On the lid of a gold compact, this ring gives the look of antique beadwork and frames an ivory disc. With z counted from the lid's underside, it is glued in a recess 60.4 mm across whose floor is at z 10.8 and whose edge is at z 11.1; the dome stays level outside it to 63.9 mm across. Round the recess's floor runs a channel for the glue and the stub of the ring's gate, 2.4 mm wide and 0.4 mm deep, with its middle on a circle 54.6 mm across. The disc inside is 47.2 mm in diameter with its edge's top at z 12.7, and that edge has a gate mark to hide. It gets rubbed in bags and is seen from close by; 300,000 are needed a year.

Separate beads or chased metal would cost far too much handwork at this volume, so all the relief is cut once into a mould insert. The ring is ABS, metallised gold, with its face in the cavity and the gate behind, where the glue covers it.

The outer edge is a row of 72 beads, 2.8 mm in diameter. They overhang the recess by about 2 mm and hide the glue joint. Inside them a band rises at 6 degrees toward the centre, carrying 42 rosettes of ten petals each, with tiny beads between.

A plain rounded bezel, 1.3 mm wide, finishes the inside. Its bore is 47.4 mm, which leaves 0.1 mm round the disc, and it stands about 0.9 mm above the disc's edge, so the gate mark is out of sight. The small beads are less than half spheres and the outer ones are parted round their middles, so that they leave the tool.

The part in CadQuery (millimetres):

```python
"""Ornament ring."""

from math import radians, tan
import cadquery as cq

SEAM_DOWN = ((0, 0, 0), (0, 1, 0), 90)  # how the small beads lie
RIM_R = 39.7
DOME_H = 11.1
RECESS_R = 30.2
RECESS_Z = 10.8
BEAD_R, BEAD_Z, BEAD_D, BEADS = 30.9, 11.8, 2.8, 72
ROSETTE_R, ROSETTE_D, ROSETTES = 27.3, 2.5, 42
PETAL_R, PETAL_D, PETALS = 1.45, 1.1, 10
SEED_RS, SEED_D = (25.7, 29), 1.1
BAND_SLOPE = 6
BEZEL_R, BEZEL_W, BEZEL_Z = 23.7, 1.3, 13


def band_z(r):
    """Height of the ornament ring's sloping band."""
    return BEAD_Z + 0.1 + (BEAD_R - r) * tan(radians(BAND_SLOPE))


def polar(body, r, count, start=0):
    """Copies of a body around the Z axis, turned to face outwards."""
    shape = body.val()
    return (
        cq.Workplane("XY")
        .polarArray(r, start, 360, count)
        .eachpoint(lambda loc: shape.moved(loc))
    )


bezel = BEZEL_R + BEZEL_W

petal = cq.Workplane("XY").sphere(PETAL_D / 2).rotate(*SEAM_DOWN).translate((0, 0, -0.25))
rosette = (
    cq.Workplane("XY")
    .sphere(ROSETTE_D / 2)
    .rotate(*SEAM_DOWN)
    .translate((0, 0, -0.15))
    .union(polar(petal, PETAL_R, PETALS))
    .rotate((0, 0, 0), (0, 1, 0), BAND_SLOPE)
    .translate((0, 0, band_z(ROSETTE_R)))
)

ring = (
    cq.Workplane("XZ")
    .moveTo(bezel, BEZEL_Z)
    .lineTo(bezel, band_z(bezel))
    .lineTo(BEAD_R, band_z(BEAD_R))
    .lineTo(BEAD_R, RECESS_Z)
    .lineTo(BEZEL_R, RECESS_Z)
    .lineTo(BEZEL_R, BEZEL_Z)
    .threePointArc((BEZEL_R + BEZEL_W / 2, BEZEL_Z + 0.6), (bezel, BEZEL_Z))
    .close()
    .revolve(360, (0, 0, 0), (0, 1, 0))
)

bead = cq.Workplane("XY").sphere(BEAD_D / 2).translate((0, 0, BEAD_Z))
ring = ring.union(polar(bead, BEAD_R, BEADS))
ring = ring.union(polar(rosette, ROSETTE_R, ROSETTES, 180 / ROSETTES))
for r in SEED_RS:
    seed = cq.Workplane("XY").sphere(SEED_D / 2).rotate(*SEAM_DOWN).translate((0, 0, band_z(r) - 0.2))
    ring = ring.union(polar(seed, r, ROSETTES))

# the underside sits in the dome's recess
underside = (
    cq.Workplane("XZ")
    .polyline([
        (BEZEL_R, RECESS_Z),
        (BEZEL_R, 0),
        (RIM_R, 0),
        (RIM_R, DOME_H + 0.05),
        (RECESS_R - 0.1, DOME_H + 0.05),
        (RECESS_R - 0.1, RECESS_Z),
    ])
    .close()
    .revolve(360, (0, 0, 0), (0, 1, 0))
)

result = ring.cut(underside)
```
